A drone's battery pack, 110 g, drops into a well and is held on each side by a catch that rides in the pack's lid. The user squeezes both catches to lift the pack out; pushing it in should need no squeezing.

For the left side, x is from the centre plane, z up, both the aircraft's:

- Rim of the well: edge at x 19.9, underside z 40.6, top z 41.8, in a notch 8 mm wide.
- Lid's wall: inner face x 20.83 at its nearest, outer face x 22.1, with a window 7.7 mm wide and 4.5 mm high, centred at z 46.2.
- Guides in the lid: 10.9 mm apart, ceiling at z 49.55.
- Battery case: flat side at x 16.6.
- Spring: 2.5 mm across, seated at x 16.6, z 46.2; 3.3 N at 5.8 mm long, 5.9 N at 4.6 mm.

It slides dry for years. 120,000 a year, one shape for both sides.

A dry slide under a light spring suits acetal, moulded in one piece and drawn along its travel.

The hook reaches to x 20.5, so it holds under the rim by 0.6 mm. A travel of 1.2 mm frees it with as much again to spare. Its upper face is flat, so a pull on the pack can't cam it open. Its lower face slopes, and the rim pushes it aside when the pack goes in.

The button stands 1.2 mm out of the lid, the length of the travel, and so ends flush when pressed. A plate behind it, 10.6 mm wide and 7.15 mm high, is larger than the window and keeps the latch in.

Two runners slide in the lid's guides and land on the case after 1.2 mm. They reach above and below the button, so the latch lands square wherever it is pressed. The spring sits in a pocket that runs into the button as far as x 22.4, which gives it its 5.8 mm.

The part in build123d (millimetres):

```python
"""Battery latch."""

import math
from build123d import *

LEAN = 0.012  # draft of tall faces, mm a mm (0.7 degrees)
WELL_PLAN, WELL_FLOOR = (16.7, 9, 85, 3), 26  # half width, front, rear, corner
CASE_PLAY = 0.3
LATCH_Y, LATCH_Z, LATCH_BUTTON, LATCH_TRAVEL = 43.5, 46.2, (7.4, 4.2), 1.2
LATCH_LEG, LATCH_BACK, LATCH_SKIRT, LATCH_FACE, LATCH_HOOK_Z = 18.4, 19.2, 20.83, 23.3, 40.3
LATCH_SPRING = dict(wire=0.35, outer=2.5, active_coils=6, free_length=7.3, fitted_length=5.8)  # 3.3 N at rest, 5.9 N pressed home
LATCH_WIDTH = 10.6
LATCH_FOOT = 42.15
LATCH_TOP = 49.3
LATCH_PLATE = LATCH_LEG + 1.1
LATCH_SEAT = WELL_PLAN[0] - CASE_PLAY + 0.01 * (LATCH_Z - WELL_FLOOR)


def oblong(width, length, radius=0.0, x=0.0, y=0.0):
    return [(x + a * width / 2, y + b * length / 2, radius) for a, b in ((1, -1), (1, 1), (-1, 1), (-1, -1))]


def joined(turns):
    """A wire from corners given as (start, middle, end) of an arc, or as one sharp point."""
    edges = []
    for this, following in zip(turns, turns[1:] + turns[:1]):
        if len(this) == 3:
            edges.append(Edge.make_three_point_arc(*this))
        if (following[0] - this[-1]).length > 1e-4:
            edges.append(Edge.make_line(this[-1], following[0]))
    return Wire(edges)


def outline(corners, z=0.0, inset=0.0):
    """A polygon of (x, y, radius) corners at height z, moved inward by inset."""
    points = [Vector(c[0], c[1], z) for c in corners]
    hand = math.copysign(1, sum(a.cross(b).Z for a, b in zip(points, points[1:] + points[:1])))
    turns = []
    for k, corner in enumerate(corners):
        come, go = (points[k] - points[k - 1]).normalized(), (points[(k + 1) % len(points)] - points[k]).normalized()
        turn = math.atan2(come.cross(go).Z, come.dot(go))
        left = Vector(-come.Y - go.Y, come.X + go.X).normalized()
        point = points[k] + left * (hand * inset / math.cos(turn / 2))
        if len(corner) > 2 and corner[2]:
            way = math.copysign(1, turn)
            radius = max(corner[2] - inset * hand * way, 0.15)
            reach = radius * abs(math.tan(turn / 2))
            turns.append((point - come * reach, point + left * (way * radius * (1 / math.cos(turn / 2) - 1)), point + go * reach))
        else:
            turns.append((point,))
    return joined(turns)


def ruled(*wires):
    return Solid.make_loft(wires, ruled=True)


def tapered(corners, z0, z1, inset=0.0, lean=LEAN, shape=outline):
    """The outline at z0, drawn to z1; it narrows on the way, or widens with a negative lean."""
    return ruled(shape(corners, z0, inset), shape(corners, z1, inset + lean * abs(z1 - z0)))


def upright(corners, z0, z1, inset=0.0):
    return Solid.extrude(Face(outline(corners, z0, inset)), (0, 0, z1 - z0))


def along_x(corners, x0, x1, inset=0.0):
    """A (y, z) outline drawn along x."""
    return Plane.YZ.location * upright(corners, x0, x1, inset)


def along_y(corners, y0, y1, inset=0.0):
    """An (x, z) outline drawn along y."""
    return Plane.XZ.location * upright(corners, -y0, -y1, inset)


def cone(start, end, d0, d1):
    way = Vector(end) - Vector(start)
    plane = Plane(start, z_dir=way)
    return Solid.make_cylinder(d0 / 2, way.length, plane) if d0 == d1 else Solid.make_cone(d0 / 2, d1 / 2, way.length, plane)


def latch_button(x0, x1, grow=0.0, lean=LEAN):
    return Plane.YZ.location * tapered(oblong(*LATCH_BUTTON, 0.9, LATCH_Y, LATCH_Z), x0, x1, -grow, lean)


def latch_spring_pocket():
    seat = LATCH_SEAT + LATCH_SPRING["fitted_length"]
    return cone((seat, LATCH_Y, LATCH_Z), (LATCH_BACK - 1, LATCH_Y, LATCH_Z), LATCH_SPRING["outer"] + 0.08, LATCH_SPRING["outer"] + 0.18)


height, middle = LATCH_TOP - LATCH_FOOT, (LATCH_TOP + LATCH_FOOT) / 2
with BuildPart() as latch:
    add(along_x(oblong(LATCH_WIDTH, height, 0.3, LATCH_Y, middle), LATCH_BACK, LATCH_SKIRT))
    add(latch_button(LATCH_SKIRT, LATCH_FACE))
    chamfer(latch.edges().group_by(Axis.X)[-1], 0.4)
    # Leg and hook
    hook = [(LATCH_LEG, 44), (LATCH_LEG, 37), (LATCH_PLATE - 0.2, 37), (LATCH_PLATE + 1, LATCH_HOOK_Z - 0.7), (LATCH_PLATE + 1, LATCH_HOOK_Z), (LATCH_PLATE, LATCH_HOOK_Z), (LATCH_PLATE, 44)]
    add(along_y(hook, LATCH_Y - 3.7, LATCH_Y + 3.7))
    # Two runners slide in the lid's guides, just over the rim of the well. They reach above and below the button, so that the latch lands square on the case, wherever it is pressed
    add([along_x(oblong(2, height, 0.3, LATCH_Y + a * (LATCH_WIDTH / 2 - 1), middle), LATCH_SEAT + LATCH_TRAVEL + 0.03, LATCH_BACK) for a in (1, -1)])
    add(latch_spring_pocket(), mode=Mode.SUBTRACT)

result = latch.part
```
